In a drone's motor, two 10 x 22 x 6 mm ball bearings share one shaft, and this part keeps their inner rings apart while an M4 screw clamps the stack; allow 2 kN. Measured from the lower bearing's top face, the upper bearing begins at 13.5 mm. The inner rings are 13.8 mm across at that face and the outer rings start at 13.9. Between the bearings the fixed housing has a 19 mm bore, and a wave washer of 17.8 mm bore fills the last 1.2 mm under the upper outer ring. The part is dropped in loose before the wave washer and the upper bearing. The 10 mm shaft, with a 0.5 mm chamfer on its tip, comes last and from above, when nobody can see or reach the part. It turns at up to 5,000 rpm, and 400 are needed a year.

Length matters most, so the ends are faced to 13.5 mm. A body of 13 mm outside and 10.2 mm bore bears on the inner rings only. At the chamfered upper end about 41 mm² is left in contact, so 2 kN makes 49 MPa, which 6061-T6 carries easily.

The blind assembly needs one more feature. A plain tube could slide sideways in the 19 mm housing and block the shaft. A collar of 18.4 mm limits that to 0.3 mm, and the shaft's chamfer then still finds the bore, which has a 0.3 mm lead-in of its own.

The collar runs from 1 to 3 mm above the lower bearing. There it clears the standing outer ring below and stays far from the wave washer above. All of it is turned from bar.

The model, in CadQuery:

```python
"""Bearing sleeve."""

import cadquery as cq

SMALL_LEAD = 0.3
MOTOR_PILOT = (26, 2)
HUB_TOP = 23.5
BEARING = (10, 22, 6)  # 6900
SLEEVE_D, SLEEVE_COLLAR = 13, (18.4, 1, 3)  # the collar centres the sleeve until the shaft is in: diameter, from, to
BEARING_Z = (-MOTOR_PILOT[1], HUB_TOP - BEARING[2])
SLEEVE_L, SLEEVE_BORE = BEARING_Z[1] - BEARING_Z[0] - BEARING[2], BEARING[0] + 0.2
SLEEVE_PROFILE = [(SLEEVE_BORE / 2, 0), (SLEEVE_D / 2, 0), (SLEEVE_D / 2, SLEEVE_COLLAR[1]), *[(SLEEVE_COLLAR[0] / 2, z) for z in SLEEVE_COLLAR[1:]],
                  (SLEEVE_D / 2, SLEEVE_COLLAR[2]), (SLEEVE_D / 2, SLEEVE_L), (SLEEVE_BORE / 2 + SMALL_LEAD, SLEEVE_L), (SLEEVE_BORE / 2, SLEEVE_L - SMALL_LEAD)]

result = cq.Workplane("XZ").polyline(SLEEVE_PROFILE).close().revolve(360, (0, 0, 0), (0, 1, 0))
```
